Cabinets differ in depth, so the rear of each shelf slide needs a bracket that reaches the rear post wherever it stands. Lengths are from the front post's front face.

- The rear post's outer face lies anywhere from 550 to 750 mm, set without steps.
- The slide is 40 mm high and 11.5 mm deep and ends at 498 mm. Two M5 screws stand out of its flat back at 448.5 and 473.5 mm; both must hold at every setting.
- Other fixings occupy the slide's back up to 79.5 mm.
- The post's opening edge is 1.95 mm outside the slide's back. M6 screws enter the post from behind, 9.5 mm outside the slide's back, 31.75 mm apart in height. The rack's edge is 18.25 mm out.
- Height under 44.45 mm.
- Vertical force at the post: 140 N at 550 mm, 102 N at 750 mm.
- 20,000 a year, one piece for both sides.

A row of holes would adjust in steps, so the bracket has one long slot for both screws. Its end centres are 275 mm apart: 250 mm of adjustment plus the 25 mm between the screws. It reaches posts from 522 to 772 mm.

At 750 mm the post's force makes 102 × 289 = 29 N·m at the screws. On their own, 25 mm apart, they would each take about 1.2 kN. So the bracket is a channel whose 11 mm flanges embrace the slide, with 0.3 mm of play above and below, and take the couple over a longer grip. Its section modulus is about 1000 mm³, which gives 30 MPa.

It is 1.52 mm DC01, 362 mm long and 43.6 mm high, made in a progressive die and zinc plated. The flanges stop short of the ear, so the two bends do not run into each other. The ear has 6.6 × 9 mm slots. Symmetry about mid-height lets it serve both sides.

CAD program (CadQuery, mm):

```python
"""Rear bracket.

x runs rearward from the bracket's own front end, y along its height, and z from the slide's back into the slide.
REAR_HOLES and REAR_X count from 1.52 mm ahead of the front post's front face.
"""

from math import radians, sin
import cadquery as cq

RACK_WIDTH = 482.6
RACK_COLUMNS = 465.1
RACK_HOLE_PITCH = 31.75
RACK_DEPTH, DEPTH_SPAN = 522, 250  # over the posts, and how much deeper the brackets reach
EAR_H = 43.6
EAR_HOLE, EAR_SLOT = 6.6, 9
TRAY_W = 422
SIDE_PLAY = 0.5  # between the shelf's tray and each slide
RAIL_T = 1.52
RAIL_R = 1.25
BALL = 3  # the slide's balls
RACE_R = BALL / 2 + 0.03
RACE_ANGLE = 20
MIDDLE_Z = 1.5
REAR_HOLES = (450, 475)
SCREW_HOLE = 5.5
BRACKET_T, BRACKET_R = 1.52, 0.8
REAR_L = 362
REAR_FLANGE = 11
CORNER_R = 2
RACE_SIN = sin(radians(RACE_ANGLE))
RAIL_BEND = RAIL_R + RAIL_T
OUTER_ROW_Z = MIDDLE_Z + RAIL_BEND + (RACE_R + RAIL_BEND) * RACE_SIN
INNER_ROW_Z = OUTER_ROW_Z + (2 * RACE_R + RAIL_T) * RACE_SIN
SLIDE_T = INNER_ROW_Z + RAIL_BEND + (RACE_R + RAIL_BEND) * RACE_SIN
WEB_X = TRAY_W / 2 + SIDE_PLAY + SLIDE_T
EAR_L = RACK_WIDTH / 2 - WEB_X
EAR_HOLE_Z = WEB_X - RACK_COLUMNS / 2
BRACKET_BEND = BRACKET_R + BRACKET_T
REAR_X = RACK_DEPTH + 2 * BRACKET_T - REAR_L
SLOT_FROM, SLOT_TO = REAR_HOLES[0] - REAR_X - DEPTH_SPAN, REAR_HOLES[1] - REAR_X
REAR_FREE = BRACKET_BEND + 0.5  # relief between the flanges and the ear
BOTH = (1, -1)


def channel(length):
    """The web with a flange up each side."""
    inside = (
        cq.Workplane("XY")
        .box(length, EAR_H - 2 * BRACKET_T, REAR_FLANGE, centered=(False, True, False))
        .edges("|X and <Z")
        .fillet(BRACKET_R)
    )
    return (
        cq.Workplane("XY", origin=(0, 0, -BRACKET_T))
        .box(length, EAR_H, REAR_FLANGE, centered=(False, True, False))
        .edges("|X and <Z")
        .fillet(BRACKET_BEND)
        .cut(inside)
    )


def ear_bend(width):
    """The web folded down into the ear."""
    inside = (
        cq.Workplane("XY", origin=(0, 0, -EAR_L))
        .box(REAR_L - BRACKET_T, width, EAR_L - BRACKET_T, centered=(False, True, False))
        .edges("|Y and >X and >Z")
        .fillet(BRACKET_R)
    )
    return (
        cq.Workplane("XY", origin=(0, 0, -EAR_L))
        .box(REAR_L, width, EAR_L, centered=(False, True, False))
        .edges("|Y and >X and >Z")
        .fillet(BRACKET_BEND)
        .cut(inside)
    )


def ear_holes():
    return [(side * RACK_HOLE_PITCH / 2, EAR_HOLE_Z) for side in BOTH]  # rack 19


ear = (
    cq.Workplane("YZ", origin=(REAR_L, 0, 0))
    .center(0, -(REAR_FREE + EAR_L) / 2)
    .rect(EAR_H, EAR_L - REAR_FREE)
    .extrude(-BRACKET_T)
    .edges("|X and <Z")
    .fillet(CORNER_R)
)
ear_slots = (
    cq.Workplane("YZ", origin=(REAR_L, 0, 0))
    .pushPoints(ear_holes())
    .slot2D(EAR_SLOT, EAR_HOLE, 90)
    .extrude(-BRACKET_T)
)
screw_slot = (
    cq.Workplane("XY")
    .center((SLOT_FROM + SLOT_TO) / 2, 0)
    .slot2D(SLOT_TO - SLOT_FROM + SCREW_HOLE, SCREW_HOLE)
    .extrude(-BRACKET_T)
)

result = (
    channel(REAR_L - REAR_FREE)
    .union(ear_bend(EAR_H - 2 * REAR_FREE))
    .union(ear)
    .cut(ear_slots)
    .cut(screw_slot)
)
```
